Two thin plastic hoods on a drone swing open over the batteries. Each turns on two fixed shoulder screws, and this part joins the hood's wall to one screw.

- Screw: brass, shoulder 6 mm across, 20 mm long between a post's face and the screw's 9.5 mm head. The axis is horizontal.
- Wall: 1.5 mm ABS with a 13 mm hole drilled square to it. The wall's normal lies 33° off the screw's axis. Its inner face crosses the axis 15 mm from the post.
- The hood swings up to 117.5° by hand and must not bind if the wall is slightly out of place.
- The hood weighs under 0.5 kg. Dust and light rain.
- One shape should serve both sides, nose and tail.
- 800 a year.

The wall's normal lies 33° off the axis, so the part is a straight bearing tube with an oblique flange. Turning would need a second, tilted set-up, and 800 a year hardly repays a mould. Printed in PA12, the angle costs nothing, and nylon runs dry on brass.

The tube is 9.5 mm across and 19.6 mm long, 0.4 mm shorter than the 20 mm shoulder. On its high side the tilted spigot stands 0.05 mm past the tube's end under the rim of the screw's head, so about 0.35 mm of end play is left. Its bore is 6.3 mm, so a hood that is formed a little out of true still swings.

A 12.8 mm spigot fills the wall's hole with 0.1 mm all round for adhesive. Behind it an 18 mm flange, 2 mm thick, lies against the inside of the wall and gives the bond its area. As the angle is the same at all four pivots, one shape serves them all.

The part in FreeCAD (millimetres):

```python
"""Hood bush. Its flange is bonded inside the hood's wall and its spigot fills the hole.
The origin is where the wall's inner face crosses the screw's axis, 15 mm from the post; z runs outward along the axis"""

import math
import FreeCAD as App
import Part
from FreeCAD import Vector

GLUE_GAP = 0.1
RIM_Z0 = 258
COVER_WALL = 1.5
FRONT_RIM = [(0, -517, 120, 6), (62, -510, 8, 20), (92, -476, 120, 15), (126, -416, 150, 9), (166, -305, 160, 4), (164, 70, 12, 12)]
TAIL_RIM = [(116, 20, 12, 4), (118, 240, 200, 4), (135, 415, 60, 15), (77, 517, 10, 8), (0, 526, 200, 8)]
COVER_SCREW_Z = 270
HOOD_PIVOT_Y = {-1: -451, 1: 468}
HOOD_PIN, HOOD_PLAY = (6, 20), 0.2  # the brass screw's shoulder
HOOD_BUSH_D, HOOD_BUSH_IN, HOOD_BUSH_HOLE, HOOD_BUSH_FLANGE = 9.5, 15, 13, (18, 2)


def way(place, x=0, y=0, z=0):
    """A direction of a placed piece, in the product's frame."""
    return place.Rotation.multVec(Vector(x, y, z))


def cover_seat(end, y, side, z=COVER_SCREW_Z):
    """A place on the inside of a hood's wall: x out through the wall, z up along it."""
    rim = FRONT_RIM if end < 0 else TAIL_RIM
    a, b = next((a, b) for a, b in zip(rim, rim[1:]) if a[1] < y < b[1])
    lean = math.radians(a[3])
    level = Vector(side * (b[1] - a[1]), a[0] - b[0], 0).normalize()
    out, up = level * math.cos(lean) + Vector(0, 0, math.sin(lean)), level * -math.sin(lean) + Vector(0, 0, math.cos(lean))
    x = side * a[0] - (COVER_WALL + out.y * (y - a[1]) + out.z * (z - RIM_Z0)) / out.x
    return App.Placement(Vector(x, y, z), App.Rotation(out, up.cross(out), up, "XZY"))


WALL_SKEW = math.acos(way(cover_seat(-1, HOOD_PIVOT_Y[-1], 1), x=1).x)  # between the wall's normal and the screw's axis, alike at nose and tail
PIVOT_WALL = App.Placement(
    Vector(0, 0, COVER_WALL / 2 / math.cos(WALL_SKEW)), App.Rotation(Vector(0, 1, 0), math.degrees(WALL_SKEW))
) * App.Placement(Vector(0, 0, COVER_WALL / 2), App.Rotation())  # its outer face

bush = Part.makeCylinder(HOOD_BUSH_D / 2, HOOD_PIN[1] - 2 * HOOD_PLAY, Vector(0, 0, HOOD_PLAY - HOOD_BUSH_IN))

spigot = Part.makeCylinder(HOOD_BUSH_HOLE / 2 - GLUE_GAP, 2 * COVER_WALL, Vector(0, 0, -2 * COVER_WALL))
flange = Part.makeCylinder(
    HOOD_BUSH_FLANGE[0] / 2, HOOD_BUSH_FLANGE[1], Vector(0, 0, -COVER_WALL - GLUE_GAP - HOOD_BUSH_FLANGE[1])
)
bush = bush.fuse(spigot.fuse(flange).transformed(PIVOT_WALL.toMatrix()))

hole = Part.makeCylinder(HOOD_PIN[0] / 2 + HOOD_PLAY * 0.75, 2 * HOOD_BUSH_IN, Vector(0, 0, -HOOD_BUSH_IN))
bush = bush.cut(hole).removeSplitter()

result = bush
Part.show(result)
```
